Each cabinet has three drawers, so we need 900 a year of this part: the front wall of the drawer box, behind the visible front.

Sizes are in mm from the box's underside and centre line. The side walls' inner faces are 528 apart; each is joined by 8 mm dowels at heights 45 and 109, 23 deep in this wall. A 6 mm bottom sheet lies with its underside at 13 and enters the wall by 5.5. It carries 25 kg, of which up to half may rest here.

The visible front is fixed from inside by four 3.5 mm screws at heights 45 and 109, 190 either side, under washers 12 across. The fitter must be able to shift it 1.5 in any direction. Below the bottom sheet, two locking clips 13 high are held to the inside face by 3 mm screws at height 6.5, 206 and 228 either side, 14 deep. Headroom is 152.

I choose beech, 528 x 128 x 16. The length fits between the side walls, and 16 mm gives the 8 mm dowels 4 mm of wood on each side.

The bottom's groove is 6 deep and 6.6 wide, starting at 13. It runs through from end to end, which suits a straight router pass, and the lower dowels at 45 stay well above it. The 13 mm of wood below the groove carries the sheet's share of 125 N and also gives the clips their seat.

The four holes for the front's screws are 7 mm. Around a 3.5 screw that leaves 1.75 of movement each way, and a 12 mm washer still covers the hole when the screw is at its edge.

The clips' pilot holes are 2.1. All face work is done from the inside in one setting; the dowel holes, 24 deep, are then bored into the ends in a jig.

The part in FreeCAD (millimetres):

```python
"""Box front."""

import FreeCAD as App
import Part
from FreeCAD import Vector

WIDTH = 1900
FRAME_W = 65
T = 19
GAP = 3
BAY = (WIDTH - 2 * FRAME_W - GAP) / 3
OPENING = BAY - T
PLY = 6
FIT = 0.6                                  # room in the groove for stock and coat
GROOVE_W = PLY + FIT
DOWEL_D = 8
IN_EDGE = 23
GLUE_ROOM = 1
SMALL_PILOT = 2.1
BOX_H = 128
BOX_T = 16
BOX_W = OPENING - 42
BOX_LIP = 13
BOX_GROOVE = 6
BOX_DOWEL_Z, FRONT_SCREWS = (45, 109), [(x, z) for x in (-190, 190) for z in (45, 109)]
FRONT_HOLE = 7                             # oversize, so that a front can be set 1.75 each way
RAIL_X = 31
RAIL_W = 16
CLIP_SCREW_X = (18, 40)
CLIP_X = OPENING / 2 - RAIL_X - RAIL_W / 2
HANDS = (-1, 1)


def box_wall(length):
    """A drawer wall with its inside on y = 0, grooved for the bottom."""
    groove = Part.makeBox(length, BOX_GROOVE, GROOVE_W, Vector(-length / 2, 0, BOX_LIP))
    return Part.makeBox(length, BOX_T, BOX_H, Vector(-length / 2, 0, 0)).cut(groove)


def box_end():
    dowels = [
        Part.makeCylinder(
            DOWEL_D / 2,
            IN_EDGE + GLUE_ROOM,
            Vector(s * BOX_W / 2, BOX_T / 2, z),
            Vector(-s, 0, 0),
        )
        for s in HANDS
        for z in BOX_DOWEL_Z
    ]
    return box_wall(BOX_W).cut(dowels)


screw_holes = [
    Part.makeCylinder(FRONT_HOLE / 2, BOX_T, Vector(x, 0, z), Vector(0, 1, 0))
    for x, z in FRONT_SCREWS
]
clip_holes = [
    Part.makeCylinder(
        SMALL_PILOT / 2,
        BOX_T,
        Vector(s * (CLIP_X - x), 0, BOX_LIP / 2),
        Vector(0, 1, 0),
    )
    for s in HANDS
    for x in CLIP_SCREW_X
]
front = box_end().cut(screw_holes + clip_holes)

result = front
Part.show(result)
```
